Covers the amber direction lamp at each corner of a driverless vehicle, where people and hand trucks pass close by. The datum is the vertical axis of the rounded corner.

- The body's skin is 2 mm steel with a 100 mm outside radius.
- Its slot is 38 mm high with round ends, whose centres lie 31° to each side of the corner's diagonal.
- The lamp board is 100 x 26 mm with two 3.2 mm holes 88 mm apart. It stands square to the diagonal, its front 72 mm from the axis, and this part must hold it.
- Light must show from the side and from the end; unlit, the board should not catch the eye.
- It may stand up to 6 mm out of the skin.
- Knocks, cleaning agents, 5 to 40 °C. 400 a year.

Smoked polycarbonate takes knocks, hides the board and lets amber through. A domed window with posts inside is one moulding, and 400 a year justify the mould.

The window is 130 mm long and 37 high at its root, so it passes the slot with at least 0.5 mm above and below. Its face follows the corner at 104 mm radius, 4 mm proud, which lets light out both ways. The outer edge is rounded to 2.5 mm.

A flange lies against the skin's inner face for bonding. It is 50 mm high, and so laps the steel by 6 mm above and below the slot. Walls and flange are 2.5 mm thick.

Two 5.6 mm posts end 72 mm from the axis and carry the board, with 2.5 mm holes for tapping screws. The window's walls run along the diagonal with 1° of draft, so the mould opens in that one direction.

CAD program (CadQuery, mm):

```python
"""Corner lens."""

import cadquery as cq

CORNER_R = 100
SKIN = 2
LAMP_H = 38
LENS_L = 130
LENS_PROUD = 4
LENS_WALL, LENS_FLANGE, LENS_REACH, LENS_ROOT = 2.5, 25, 44.5, 65
LAMP_SCREWS = 88
LAMP_BOARD_R = 72


def pair(apart):
    """Two points on x about the origin."""
    return [(-apart / 2, 0), (apart / 2, 0)]


def drum(radius, height):
    """A cylinder about z, its seam on the far side from the lens."""
    return cq.Workplane("XY").cylinder(height, radius).rotate((0, 0, 0), (0, 0, 1), 180)


def lens_dome(inset):
    """The room inside the lens's outer face, less this much all round; it tapers outward."""
    return (
        cq.Workplane("YZ")
        .workplane(offset=LENS_ROOT)
        .slot2D(LENS_L - 2 * inset, LAMP_H - 1 - 2 * inset)
        .extrude(CORNER_R + 10 - LENS_ROOT, taper=1)
        .intersect(drum(CORNER_R + LENS_PROUD - inset, 2 * LAMP_H))
    )


inside = CORNER_R - SKIN

posts = (
    cq.Workplane("YZ")
    .workplane(offset=LAMP_BOARD_R)
    .pushPoints(pair(LAMP_SCREWS))
    .circle(5.6 / 2)
    .extrude(CORNER_R - LAMP_BOARD_R, taper=-1)
    .intersect(drum(CORNER_R + LENS_PROUD - 1, LAMP_H))
)

screw_holes = (
    cq.Workplane("YZ")
    .workplane(offset=LAMP_BOARD_R)
    .pushPoints(pair(LAMP_SCREWS))
    .circle(2.5 / 2)
    .extrude(18, taper=0.6)
)

# bonded behind the skin; the bore trims it to LENS_WALL
depth = LENS_WALL + 1.5
flange_points = [(inside, LENS_FLANGE), (inside - depth, LENS_FLANGE - 0.08 * depth / LENS_WALL)]
flange = (
    cq.Workplane("XZ")
    .polyline(flange_points + [(r, -z) for r, z in flange_points[::-1]])
    .close()
    .revolve(2 * LENS_REACH, (0, 0, 0), (0, 1, 0))
    .rotate((0, 0, 0), (0, 0, 1), -LENS_REACH)
)

lens = (
    lens_dome(0)
    .faces(">X")
    .edges()
    .fillet(2.5)
    .union(flange)
    .cut(drum(inside - LENS_WALL, 2 * LAMP_H))
    .cut(lens_dome(LENS_WALL))
    .union(posts)
    .cut(screw_holes)
)

result = lens
```
